Four small pumps hang under a spraying drone's floor, and this bracket carries them. Its datum is the point where the pumps' upright mounting plane meets the floor, on the centreline. Pumps lie behind the plane.

- Floor: bosses for 3.5 mm screws at x = ±54 and ±102, 15 mm behind the plane.
- Pumps: at x = ±27 and ±81, each with two M4 threads 16 mm apart, 64 mm below the floor.
- Cables: five grommets for 12 mm holes, 50 mm down, at each pump and at x = 0.
- Circuit board in front: four press-in standoffs for 4.2 mm holes, at x = ±44, 11 and 35 mm down.
- Front cover: 3.5 mm screws from behind, at x = ±108, 18 and 44 mm down.

Pumps and fittings weigh 1.5 kg, centred 35 mm behind the plane; allow 100 N downward for hard manoeuvres. Chemicals drip on it. 10,000 a year.

Everything mounts either on an upright plane or on the floor, so one sheet with one bend does the job. At 10,000 a year it is stamped, holes included, from 2 mm aluminium 5052-H32, which bends without cracking and resists corrosion; paint adds protection.

The upright is 228 mm wide and ends 73 mm below the floor, just past the pumps' screws. A 28 mm lip, bent back at an inside radius of 2 mm, takes the four floor screws.

The row of grommet holes is the weak line. There, 228 − 5 × 12 = 168 mm of sheet remains, with a section modulus of 112 mm³. 100 N at 35 mm gives 3.5 N m, hence 31 MPa, about a sixth of yield.

The lower corners are cut off at a slant, because nothing is fixed there. The board's standoffs press into their holes, so its screws go in from the front alone.

CAD program (build123d, mm):

```python
"""Pump bracket, in the drone's coordinates: the brief's datum is at (0, -172, 486), z points up and the pumps lie toward +y."""

import math
from build123d import *

ADD, CUT, KEEP = Mode.ADD, Mode.SUBTRACT, Mode.INTERSECT
FAR = 400  # reach of a cut that passes through everything
CLEAR_35 = 3.9
CLEAR_M4 = 4.5
GROMMET_HOLE = 12
STANDOFF_HOLE = 4.2
FLOOR_Z = 486
BRACKET_Y, BRACKET_T, BRACKET_HALF, BRACKET_FOOT, BRACKET_LIP, BEND_R = -174, 2, 114, 413, 28, 2  # the first is the upright's front face
BRACKET_SCREWS = [(x, -157) for x in (-102, -54, 54, 102)]
PUMP_X = (-81, -27, 27, 81)
PUMP_Z = 358
PUMP_SCREWS = [(-8, 64), (8, 64)]
PUMP_LEAD = 78
GROMMETS = [*[(x, PUMP_Z + PUMP_LEAD) for x in PUMP_X], (0, 436)]
COWL_TABS = [(x, z) for x in (-108, 108) for z in (442, 468)]
SPRAY_Z = 463
SPRAY_SCREWS = [(x, z) for x in (-44, 44) for z in (-12, 12)]


def tan(degrees):
    return math.tan(math.radians(degrees))


def outline(*corners, grow=0):
    """A face through corners (u, v) or (u, v, radius), grown all round."""
    with BuildSketch() as sketch:
        with BuildLine():
            Polyline(*[tuple(c[:2]) for c in corners], close=True)
        make_face()
        for c in corners:
            if len(c) > 2:
                fillet(sketch.vertices().sort_by_distance((*c[:2], 0))[0], c[2])
        if grow:
            offset(amount=grow, kind=Kind.INTERSECTION)
    face = sketch.face()
    return face if face.normal_at().Z > 0 else -face


def both(*half):
    """Corners of one side, and their mirror images."""
    return (*half, *[(-c[0], *c[1:]) for c in half[::-1]])


def pad(face, z0, z1, taper=0, mode=ADD, plane=Plane.XY):
    """Extrudes a face from z0 to z1; it narrows toward z1."""
    extrude(plane.offset(z0) * face, z1 - z0, taper=taper, mode=mode)


def across(face, plane=Plane.YZ, mode=ADD):
    pad(face, -FAR, FAR, mode=mode, plane=plane)


def peg(d, z0, z1, points=((0, 0),), taper=0, mode=ADD, plane=Plane.XY):
    """Round bosses, d across at z0; they narrow toward z1."""
    high = abs(z1 - z0)
    radii = (d / 2, d / 2 - high * tan(taper))
    with Locations(*[plane.location * Pos(u, v, (z0 + z1) / 2) for u, v in points]):
        if taper:
            Cone(*(radii if z1 > z0 else radii[::-1]), high, mode=mode)
        else:
            Cylinder(d / 2, high, mode=mode)


def bore(d, z0, z1, points=((0, 0),), taper=0, plane=Plane.XY):
    peg(d, z0, z1, points, taper, CUT, plane)


BRACKET_CORNERS = both((BRACKET_HALF - 20, BRACKET_FOOT, 8), (BRACKET_HALF, BRACKET_FOOT + 22, 8))
BRACKET_HOLES = [(CLEAR_M4, [(x + u, PUMP_Z + v) for x in PUMP_X for u, v in PUMP_SCREWS]), (CLEAR_35, COWL_TABS), (GROMMET_HOLE, GROMMETS),
                 (STANDOFF_HOLE, [(x, SPRAY_Z + z) for x, z in SPRAY_SCREWS])]

back, under = BRACKET_Y + BRACKET_T, FLOOR_Z - BRACKET_T
with BuildPart() as bracket:
    across(outline((BRACKET_Y, BRACKET_FOOT), (back, BRACKET_FOOT), (back, under, BEND_R), (BRACKET_Y + BRACKET_LIP, under), (BRACKET_Y + BRACKET_LIP, FLOOR_Z), (BRACKET_Y, FLOOR_Z, BEND_R + BRACKET_T)))
    across(outline(*BRACKET_CORNERS[:2], *both((BRACKET_HALF, FLOOR_Z + 1)), *BRACKET_CORNERS[2:]), Plane.XZ, KEEP)
    for d, points in BRACKET_HOLES:
        bore(d, -back, -BRACKET_Y, points, plane=Plane.XZ)
    bore(CLEAR_35, under, FLOOR_Z, BRACKET_SCREWS)

result = bracket.part
```
